Design the seal of a clamped KF25 vacuum joint, and draw it as it sits on its steel carrier. From the joint's axis and mid-plane, the carrier offers a concave seat of 2.5 mm radius with its root 28.7 mm across, between rims 29.4 mm across. Two flat flange faces, 40 mm in diameter, close on the seal and stop at ±1.95 mm. There is vacuum inside and 1 bar of air outside, with a helium leak allowed of 1e-8 mbar·l/s. The seal works from −15 to 150 °C, meets ethanol and steam, and is changed by hand from common stock sizes. The yearly need is 30,000, plus spares.

A stock size suits the spares, so the free ring is 28 × 5 mm, as ISO 2861 lists for KF25. On the 28.7 mm root it stretches 2.5%, enough to grip, and the cord thins to 4.95 mm. That is the size drawn, 38.6 mm across without the mould line. Between faces 3.9 mm apart it is squeezed 21%, inside the 15 to 25% I want for a static face seal.

FKM bears the heat and lets less gas through than silicone. Steam attacks the common bisphenol-cured grades, so the ring and its spares must be ordered in a peroxide-cured one. Some of those stiffen before −15 °C, so the order must also ask for a grade rated to seal at that cold.

The ring is compression moulded between two plates that part on the equator. What deflashing leaves there is a line 0.1 mm wide and 0.04 mm high, well away from the two crowns that seal. It is drawn on the outside only; the one on the inside is pressed flat against the seat. The section is otherwise a plain circle, so the ring can go on either way up.

CAD program (build123d, mm):

```python
"""O-ring."""

from build123d import *

SEAT_D = 28.7  # root of the concave seat, which stretches the O-ring 2.5 %
FREE_ID, FREE_CORD = 28, 5  # +-0.3 and +-0.13, before it is fitted
FLASH_H, FLASH_W = 0.04, 0.1  # what deflashing leaves of the mould line round the equator
CORD = round(FREE_CORD * ((FREE_ID + FREE_CORD) / (SEAT_D + FREE_CORD)) ** 0.5, 2)  # stretched onto its seat, it thins
CORD_X = (SEAT_D + CORD) / 2  # centre of the cord

with BuildPart() as o_ring:
    with BuildSketch(Plane.XZ):
        with Locations((CORD_X, 0)):
            Circle(CORD / 2)
            Rectangle(CORD / 2 + FLASH_H, FLASH_W, align=(Align.MIN, Align.CENTER))
    revolve(axis=Axis.Z)

result = o_ring.part
```
